- This cover closes the right side of a wheeled robot's base, over a drive wheel and a castor, and comes off for access to fuses and boards.
- Datum: floor, under the column's axis.
- It starts 170 mm to the right, flush with the front skirt and the rear cover. The hem is 20 mm up and bulges to 292 mm.
- Inside: a tyre of 140 mm, outer face at 183 mm, axle 40 mm ahead; a castor pivot 220 mm out and 200 mm ahead, sweeping a 44 mm radius.
- A ledge is bonded to its inner face, 106 to 118 mm up. Two 8 mm pegs under it stand in holes in the chassis plate, and the cover lifts off upward.
- M4 threads behind the rear flank, 177 mm out, at 124 and 165 mm height.
- A rubber contact strip on the hem sends a 3 mm lead inside, 100 mm ahead and 24.5 mm up.
- Shoes and luggage will knock it. 60 needed a year.

This is a deep, doubly curved shell that must meet two neighbours flush. ABS sheet formed over a tool for the complete skirt gives that at 60 a year, and takes knocks. I saw the lobe off along a plane 170.4 mm from the middle, which leaves half of a 0.8 mm seam. The wall is 3 mm.

At the rear and over the wheel the seam runs through the wall at a slant. The sawn edge would be sharp and would chip its paint, so it is routed to a land 0.8 mm thick, from the rear hem to 100 mm ahead of the column's axis. A land along the rear cover only, which ends 50 mm behind the axis, would leave a sharp edge of about 30 degrees where the seam climbs over the wheel. Further ahead the edge has about 45 degrees or more, and stays as sawn.

There are only three holes. Two of 5.5 mm on the rear flank take the M4 screws with play for the scatter of formed sheet. One of 3.5 mm lets the contact strip's lead through just above the hem. The ledge holds the front, so no screws show there and two are enough to release the cover.

The model, in build123d:

```python
"""Right lobe."""

import math
from bisect import bisect
from collections import namedtuple
from functools import cache
from itertools import accumulate
from build123d import *

ADD, CUT, KEEP = Mode.ADD, Mode.SUBTRACT, Mode.INTERSECT
FAR = 2000
Bore = namedtuple("Bore", "at along d depth tap ream", defaults=(0, False))  # tap: depth of the thread, whose size is d
TAP_DRILL = {2: 1.6, 2.5: 2.05, 3: 2.5, 4: 3.3, 5: 4.2, 6: 5, 8: 6.8}
CLEAR = {2: 2.4, 2.5: 2.9, 3: 3.4, 4: 4.5, 5: 5.5, 6: 6.6, 8: 9}
FORMED_WALL = 3.0
SEAM = 0.2
HEM_Z = 20
SKIRT_TOP = 353
LOBE_SEAM_X = 170
HEM = [(0, -206, 0), (45, -213, 0.1), (90, -229, 0.35), (135, -245, 0.7), (175, -254, 0.95), (215, -255, 1), (255, -241, 1), (283, -207, 1), (292, -160, 1), (280, -100, 0.9),
       (255, -40, 0.75), (230, 20, 0.65), (205, 85, 0.65), (183, 150, 0.8), (163, 215, 0.95), (128, 270, 1), (66, 292, 1), (0, 295, 1)]  # half of the whole skirt's hem, from front to rear: x, y, and how much the skirt swells there
SKIRT_ROWS = [(5, 1.012, 1.007), (20, 1, 1), (55, 0.94, 0.975), (90, 0.83, 0.91), (125, 0.68, 0.77), (160, 0.52, 0.58), (200, 0.35, 0.37), (245, 0.19, 0.19),
              (300, 0.06, 0.06), (353, 0, 0), (370, -0.012, -0.012)]
WAIST = (138, 117, 117, 2.2)
SEAM_LAND_Y = -100  # the land runs from here to the rear; ahead of it the sawn edge is blunt enough
SEAM_LAND = 0.8  # at the rear and over the wheel the seam crosses the wall at a slant, and the sharp edge is cut back to this thickness
EDGE_LEAD = 3.5
EDGE_LEAD_Z = HEM_Z + 4.5
EDGE_WAYS = [(200, -100), (-200, -100), (-40, -170)]  # where their leads come up through the chassis plate
SKIRT_RIB_X = (LOBE_SEAM_X - 12, LOBE_SEAM_X + 12)
LOBE_SCREWS = [(s * (LOBE_SEAM_X + 7), z) for s in (1, -1) for z in (124, 165)]  # on the rear flank


def blended(rows, places):
    """Rows at the given places (first column), on curves that pass through the given rows and never overshoot them."""
    rates = [[(v - u) / (b[0] - a[0]) for u, v in zip(a, b)] for a, b in zip(rows, rows[1:])]
    slopes = [rates[0], *([2 * p * q / (p + q) if p * q > 0 else 0 for p, q in zip(a, b)] for a, b in zip(rates, rates[1:])), rates[-1]]
    out = []
    for place in places:
        k = min(max(bisect([r[0] for r in rows], place) - 1, 0), len(rows) - 2)
        h = rows[k + 1][0] - rows[k][0]
        t = (place - rows[k][0]) / h
        out.append([(1 + 2 * t) * (1 - t) ** 2 * a + t * (1 - t) ** 2 * h * p + t * t * (3 - 2 * t) * b + t * t * (t - 1) * h * q
                    for a, b, p, q in zip(rows[k], rows[k + 1], slopes[k], slopes[k + 1])])
    return out


def even(rows, count):
    """So many rows at even steps along the outline."""
    run = [0, *accumulate(math.dist(a[:2], b[:2]) for a, b in zip(rows, rows[1:]))]
    return [r[1:] for r in blended([(s, *r) for s, r in zip(run, rows)], [run[-1] * k / (count - 1) for k in range(count)])]


def spaced(line, count):
    """Points that divide a fine polyline into equal steps."""
    run = [0, *accumulate(math.dist(a, b) for a, b in zip(line, line[1:]))]
    spots = [(min(bisect(run, s := run[-1] * k / count), len(run) - 1) - 1, s) for k in range(count + 1)]
    return [tuple(u + (v - u) * (s - run[i]) / (run[i + 1] - run[i]) for u, v in zip(line[i], line[i + 1])) for i, s in spots]


def arch(half, depth, full, lean=0.0):
    """Half of a rounded outline, from (half, 0) over (0, depth) to (-half, 0); its flanks lean in by the draft."""
    points = []
    for turn in (math.pi * k / 360 for k in range(361)):
        reach = (abs(math.cos(turn)) ** full + abs(math.sin(turn)) ** full) ** (-1 / full)
        rise = depth * reach * math.sin(turn)
        points.append(((half - lean * rise) * reach * math.cos(turn), rise))
    return points


def ring(z, half, front, back, full, count=12):
    """A closed section, anticlockwise from the middle of the back."""
    points = [(x, y, z) for x, y in spaced(arch(half, back, full), count)[:-1]] + [(-x, -y, z) for x, y in spaced(arch(half, front, full), count)[:-1]]
    return points[count // 2:] + points[:count // 2]


def skin(rings, wall=0.0, closed=True):
    """A smooth solid through rising rings of points, or the room that lies a wall inside it. Open rings are closed by a flat face."""
    grid, wires = [[Vector(p) for p in r] for r in rings], []
    for i, row in enumerate(grid):
        below, above, n, points = grid[max(i - 1, 0)], grid[min(i + 1, len(grid) - 1)], len(row), []
        for j, p in enumerate(row):
            before, after = (row[j - 1], row[(j + 1) % n]) if closed else (row[max(j - 1, 0)], row[min(j + 1, n - 1)])
            points.append(p - (after - before).cross(above[j] - below[j]).normalized() * wall)
        if i in (0, len(grid) - 1):
            level = sum(p.Z for p in points) / n
            points = [Vector(p.X, p.Y, level) for p in points]
        if closed:
            wires.append(Wire([Edge.make_spline(points, periodic=True, parameters=list(range(n + 1)))]))
        else:
            points[0], points[-1] = (Vector(points[k].X, row[k].Y, points[k].Z) for k in (0, -1))
            wires.append(Wire([Edge.make_spline(points, parameters=list(range(n))), Edge.make_line(points[-1], points[0])]))
    return Solid.make_loft(wires)


def skirt_section(z, count=56):
    left = even([(-HEM[1][0], *HEM[1][1:]), *HEM, (-HEM[-2][0], *HEM[-2][1:])], 400)
    left = [HEM[0], *(p for p in left if p[0] > 0.5), HEM[-1]]
    hem = spaced([(-x, y, swell) for x, y, swell in left[:0:-1]] + left, count)[:-1]
    _, between, over = blended(SKIRT_ROWS, [z])[0]
    shares = [between + (over - between) * swell for _, _, swell in hem]
    return [(w[0] + (h[0] - w[0]) * s, w[1] + (h[1] - w[1]) * s, z) for w, h, s in zip(ring(z, *WAIST, count // 2), hem, shares)]


@cache
def skirt_body(wall=0.0):
    low, high = SKIRT_ROWS[0][0], SKIRT_ROWS[-1][0]
    return skin([skirt_section(low + (high - low) * k / 25) for k in range(26)], wall)


def spot(section, z, on):
    """The tangent plane of a shell at height z, where on(x, y) passes through 0; its z points outward."""
    def crossing(height):
        line = section(height)
        a, b = next((a, b) for a, b in zip(line, line[1:]) if on(*a[:2]) * on(*b[:2]) <= 0)
        share = on(*a[:2]) / (on(*a[:2]) - on(*b[:2]))
        return Vector(a[0] + (b[0] - a[0]) * share, a[1] + (b[1] - a[1]) * share, height), Vector(b[0] - a[0], b[1] - a[1]).normalized()
    at, across = crossing(z)
    return Plane(at, x_dir=across, z_dir=across.cross(crossing(z + 2)[0] - crossing(z - 2)[0]))


def tail_spot(x, z):
    """On the tail of the skirt."""
    return spot(lambda h: (points := skirt_section(h, 600))[-150:] + points[:150], z, lambda u, v: u - x)


def hem_spot(x, y):
    """Where the lead of a contact edge passes the hem: on a lobe beside a place, or on the front before it."""
    if abs(x) > LOBE_SEAM_X:
        return spot(lambda h: skirt_section(h, 600)[300 * (x > 0):], EDGE_LEAD_Z, lambda u, v: v - y)
    return spot(lambda h: skirt_section(h, 600)[150:], EDGE_LEAD_Z, lambda u, v: u - x)


LOBE_SPOTS = [tail_spot(x, z) for x, z in LOBE_SCREWS]
EDGE_SPOTS = [hem_spot(x, y) for x, y in EDGE_WAYS]


def slab(x=(-FAR, FAR), y=(-FAR, FAR), z=(-FAR, FAR), mode=ADD, on=Plane.XY):
    """A block between limits."""
    with Locations(on.location * Pos(sum(x) / 2, sum(y) / 2, sum(z) / 2)):
        Box(abs(x[1] - x[0]), abs(y[1] - y[0]), abs(z[1] - z[0]), mode=mode)


def drilled(bores):
    """Drilled, reamed and tapped holes with their drill points."""
    for bore in bores:
        core = (TAP_DRILL[bore.d] if bore.tap else bore.d) / 2
        thread = [(bore.d / 2, -1), (bore.d / 2, bore.tap), (core, bore.tap)] if bore.tap else [(core, -1)]
        with BuildSketch(Plane(bore.at, z_dir=bore.along).location * Plane.XZ.location) as section:
            Polygon((0, -1), *thread, (core, bore.depth), (0, bore.depth + core * math.tan(math.radians(31))), align=None)
        revolve(section.sketch, Axis(bore.at, bore.along), mode=CUT)


def through_shell(plane, d, at=(0, 0)):
    return Bore(plane.from_local_coords(at), -plane.z_dir, d, FORMED_WALL + 3)


LOBE_BORES = [through_shell(s, CLEAR[5]) for s in LOBE_SPOTS]
EDGE_BORES = [through_shell(s, EDGE_LEAD) for s in EDGE_SPOTS]


@cache
def skirt_shell():
    with BuildPart() as p:
        add(skirt_body())
        slab(z=(HEM_Z, SKIRT_TOP), mode=KEEP)
        add(skirt_body(FORMED_WALL), mode=CUT)
    return p.part


@cache
def make_left_lobe():
    with BuildPart() as feather:
        slab(SKIRT_RIB_X, (SEAM_LAND_Y, FAR))
        add(skirt_arch(LOBE_SEAM_X + 2 * SEAM + SEAM_LAND, 0), mode=CUT)
    with BuildPart() as p:
        add(skirt_shell())
        slab(x=(LOBE_SEAM_X + 2 * SEAM, FAR), mode=KEEP)
        add(feather.part, mode=CUT)
        drilled(LOBE_BORES[:2] + EDGE_BORES[:1])
    return p.part


def skirt_arch(x, wall):
    """The skirt's section at x, a wall inside its skin, drawn out along x to both sides."""
    with BuildPart() as beyond:
        add(skirt_body(wall))
        slab(x=(x, FAR), mode=KEEP)
    with BuildPart() as p:
        extrude(beyond.faces().filter_by(Axis.X)[0], 2 * (SKIRT_RIB_X[1] - SKIRT_RIB_X[0]), both=True)
    return p.part


part = make_left_lobe()

with BuildPart() as p:
    add(mirror(part, Plane.YZ, mode=Mode.PRIVATE))

result = p.part
```
